In a robot's forearm joint, a crossed roller bearing with a split outer ring sits in a fixed aluminium ring. Something must clamp that outer ring.

All heights are from the bearing's outer face, all diameters about its axis.
- Bearing: 120 outside; its outer ring may be touched only outside 111.
- The fixed ring's floor lies 0.15 below the bearing's face. Around it is a recess of 143.
- Twelve M5 cap screws on a 132 circle, the first at 15°, pass through into the housing. Their heads are 5 high.
- A rotating hub of 100 passes through the middle.
- A rotating lip enters the recess and ends 12 above the bearing.
- The joint sees a tilting moment of 1100 N m at peak, in any direction.
- Lightly greased, behind a dirt lip. Yearly need: 400.

The clamp has to press on a band only 4.5 mm wide, from 111 to 120, while its screws pull at 132. It is therefore a flat ring that bends slightly over the bearing's edge. The fixed ring's floor is 0.15 mm lower, so the clamp touches the bearing first and the split ring is surely held.

The height is shared out: 12 mm to the rotating lip, less 5 mm of screw head and 1 mm of running gap, leaves 6 mm of thickness. Steel C45 makes the most of it, being three times as stiff as aluminium.

The moment lifts the bearing's edge, at a radius of 60, with 2 × 1100 / (12 × 0.060) = 3.1 kN at the worst screw. Once the clamp has bent, its rim rests on the fixed ring's floor 4.85 mm outside the screws, while the bearing's edge lies 6 mm inside them. The bearing therefore gets only 4.85 / 10.85 = 45% of a screw's pull, and each screw must be tightened to at least 3.1 / 0.45 = 6.9 kN. An M5 of class 12.9 gives about 11 kN; one of class 8.8 gives about 7 kN, which leaves nothing to spare, so the screws must be class 12.9.

It is turned from tube: 142.7 outside, to drop into the 143 recess, and 111 inside, which clears the hub by 5.5 mm all round. The twelve 5.5 mm holes are drilled in a jig, and the ring is oiled.

The part in build123d (millimetres):

```python
"""Bearing retainer."""

import math
from typing import NamedTuple
from build123d import *

def at_z(z, way=1, x=0, y=0):
    return Plane((x, y, z), x_dir=(1, 0, 0), z_dir=(0, 0, way))


def polar(r, angle, x=0, y=0):
    return (x + r * math.cos(math.radians(angle)), y + r * math.sin(math.radians(angle)))


def ring(pcd, count, start=0):
    return [polar(pcd / 2, start + 360 * k / count) for k in range(count)]


def outline(plane, points, r=0):
    """A polygon on a plane, its corners rounded by r."""
    face = Face(Wire.make_polygon(points))
    return plane * (face.fillet_2d(r, face.vertices()) if r else face)


def turned(profile, mode=Mode.ADD):
    """Revolves a half section, given as (radius, z) corners."""
    revolve(outline(Plane.XZ, profile), Axis.Z, mode=mode)


def stepped(steps, start=0, inside=False, edge=0.5):
    """The line of a turned outside or bore, upward from start: (diameter, z at its end) for each step, and its last diameter too if it tapers. Edges that stand out are chamfered."""
    line, way, ends = [], -1 if inside else 1, [step[2] if step[2:] else step[0] for step in steps]
    for k, (d, z, *taper) in enumerate(steps):
        low, r = steps[k - 1][1] if k else start, d / 2
        first, last = k == 0 or way * (d - ends[k - 1]) > 2.5 * edge, k == len(steps) - 1 or way * (d - steps[k + 1][0]) > 2.5 * edge
        line += [(r - way * edge, low), (r, low + edge)] if first and d and edge and not taper else [(r, low)]
        line += [(r, z - edge), (r - way * edge, z)] if last and d and edge and not taper else [(ends[k] / 2, z)]
    return list(dict.fromkeys(line))


def shaft(outside, inside=None, start=0, edge=0.5):
    """A turned body from the steps of its outside and of its bore."""
    turned(stepped(outside, start, edge=edge) + stepped(inside or [(0, outside[-1][1])], start, True, edge)[::-1])


CLEAR = {3: 3.4, 4: 4.5, 5: 5.5, 6: 6.6, 8: 9, 10: 11, 12: 13.5}
HEAD = {3: 5.5, 4: 7, 5: 8.5, 6: 10, 8: 13, 10: 16, 12: 18}


class Holes(NamedTuple):
    """Holes of one size that start on the plane."""
    name: str
    plane: Plane
    spots: list
    d: float
    depth: float
    pitch: float = 0  # tapped
    through: bool = False
    sink: tuple = ()  # counterbore or spot face: diameter, and how far the metal stands above the plane
    reamed: bool = False
    point: float = 0.18  # length of the drill's point, in diameters

    @property
    def core(self):
        return round((self.d - self.pitch) * 10 + 0.01) / 10

    @property
    def drilled(self):
        return self.depth + (0 if self.through else math.ceil(2 * self.pitch))


def clearance(name, plane, spots, m, depth, sunk=0):
    return Holes(name, plane, spots, CLEAR[m], depth, through=True, sink=(math.ceil(HEAD[m] + 1), sunk) if sunk else ())


def drill(*patterns):
    for h in patterns:
        top = [(0, h.sink[1] + 0.2), (h.sink[0] / 2, h.sink[1] + 0.2), (h.sink[0] / 2, 0), (h.d / 2, 0)] if h.sink else [(0, 0.2), (h.d / 2, 0.2)]
        if h.through:
            end = [(h.d / 2, -h.depth - 0.2), (0, -h.depth - 0.2)]
        elif h.pitch:
            end = [(h.d / 2, -h.depth), (h.core / 2, -h.depth), (h.core / 2, -h.drilled), (0, -h.drilled - h.core * h.point)]
        else:
            end = [(h.d / 2, -h.depth), (0, -h.depth - h.d * h.point * (not h.reamed))]
        tool = Solid.revolve(outline(Plane.XZ, top + end), 360, Axis.Z)
        add([h.plane * Pos(*spot) * tool for spot in h.spots], mode=Mode.SUBTRACT)


CASE4_HOLES = ring(132, 12, 15)
SHOULDERS4 = (90, 111)
RETAINER_T = 6
RETAINER_D = 143
RETAINER, RETAINER_HOLES = ([(RETAINER_D - 0.3, RETAINER_T)], [(SHOULDERS4[1], RETAINER_T)]), clearance("case screws", at_z(RETAINER_T), CASE4_HOLES, 5, RETAINER_T)

with BuildPart() as retainer:
    shaft(*RETAINER)
    drill(RETAINER_HOLES)

result = retainer.part
```
